- Joins the carbon tube in a drone's landing leg to the metal tang that swings it, so that the leg can be taken off by hand. Distances run down the tang from its shoulder.
- Tang: a flat face 14 mm wide and 46 long. Two M3 screws pass through this part into it, at 13.5 and 35, 1.5 mm off the middle.
- Tube: square, 12 mm inside, bonded on. The centre of its upper end is at 94, within 0.5 mm of the plane of the tang's face. The tube runs on 12° steeper than the tang, which leans outward going down.
- The way into the leg's fairing is 12 mm wide, and reaches 8.15 mm to each side of the plane of the tang's face.
- A hard landing bends the joint outward with 30 N m at the tang's tip and 25 N m at the tube's end.
- Wet grass and rain; aluminium must not corrode against carbon.
- 80 a year.

The bending passes from tube to tang here, within 12 mm of width, so I mill it from 7075 plate. One outline contains both the lap and the 12° bend, and the piece is 11.7 mm thick throughout.

The lower end is a square peg, 11.7 mm, which enters the tube by 25 mm with 0.15 mm of glue all round. At its root 25 N m gives 94 MPa. A slope on the peg's tip brings the piece from 17.0 to 15.5 mm across, square to the tang's face, so that it slides in through the fairing's 16.3 mm.

The upper end is an 8 mm lap on the tang. It is most loaded just past the tang's tip, where 30 N m on 11.7 x 8² / 6 = 125 mm³ makes about 240 MPa, half of yield. From there the section thickens through 5.5 mm radii.

The two screws have plain clearance holes, so they clamp lap to tang, metal on metal. The piece is anodised all over, since it touches carbon.

The model, in CadQuery:

```python
"""Knee, drawn flat from the skid's axis at the leg's foot: x up the leg, y outward (the leg's z), z through the thickness. The tang's shoulder meets its face at x = 368.1, y = -24.9."""

import cadquery as cq

BOND = 0.15  # glue line
CLEAR = {2: 2.4, 2.5: 2.9, 3: 3.4, 4: 4.5, 5: 5.5}  # clearance holes
TANG_AT = (14, -30)
TANG_LEAN = 35
TANG_W = 8
LEG_SCREW_AT = (13.5, 35)
LEG_SCREW_Y = 1.5  # off the middle, so that a leg turned round takes no screw
SKID_AT, LEG_LEAN = (175, 0, -362), 22
LEG_SPAR_BORE = 12
LEG_SPAR_TILT = 0.7
KNEE_LAP, KNEE_WAIST, KNEE_PEG, KNEE_NOSE = (2.5, 60), [(53, -3), (48, 0)], (252, 278), (7, 1.6)  # glued into the carbon tube, and screwed to the tang metal to metal
PEG_W = LEG_SPAR_BORE - 2 * BOND
TEE_R = 5.5
FLIP = cq.Location((0, 0, 0), (1, 0, 0), 180)
LEG = cq.Location(SKID_AT, (0, 1, 0), -90 - LEG_LEAN) * FLIP
TANG = cq.Location((TANG_AT[0], 0, TANG_AT[1]), (0, 1, 0), 180 - TANG_LEAN)  # z down the tang, x inboard


def knee_point(along, inward):
    """From the tang into the knee's outline, which lies in the leg's x and z."""
    x, _, z = (LEG.inverse * TANG * cq.Location((inward, 0, along))).toTuple()[0]
    return x, z


(top, lap), (tip, root), (nose, ease), half = KNEE_LAP, KNEE_PEG, KNEE_NOSE, PEG_W / 2
tilt = cq.Location((0, 0, 0), (0, 0, 1), -LEG_SPAR_TILT)
peg = [
    (tilt * cq.Location((x, y, 0))).toTuple()[0][:2]
    for x, y in ((root, half), (tip, half), (tip, ease - half), (tip + nose, -half), (root, -half))
]
waist = [knee_point(*point) for point in KNEE_WAIST]
outline = [*peg, knee_point(lap, TANG_W), knee_point(top, TANG_W), knee_point(top, 0), *waist[::-1]]

knee = cq.Workplane("XY").polyline(outline).close().extrude(PEG_W)
corners = [
    knee.edges("|Z").edges(cq.selectors.NearestToPointSelector((x, y, half))).val()
    for x, y in (peg[-1], *waist)
]
knee = knee.newObject(corners).fillet(TEE_R)

screw = (
    cq.Workplane("XZ")
    .circle(CLEAR[3] / 2)
    .extrude(TANG_W + 1, both=True)
    .rotate((0, 0, 0), (0, 0, 1), LEG_LEAN - TANG_LEAN)
)
for along in LEG_SCREW_AT:
    knee = knee.cut(screw.translate((*knee_point(along, 0), half + LEG_SCREW_Y)))

result = knee
```
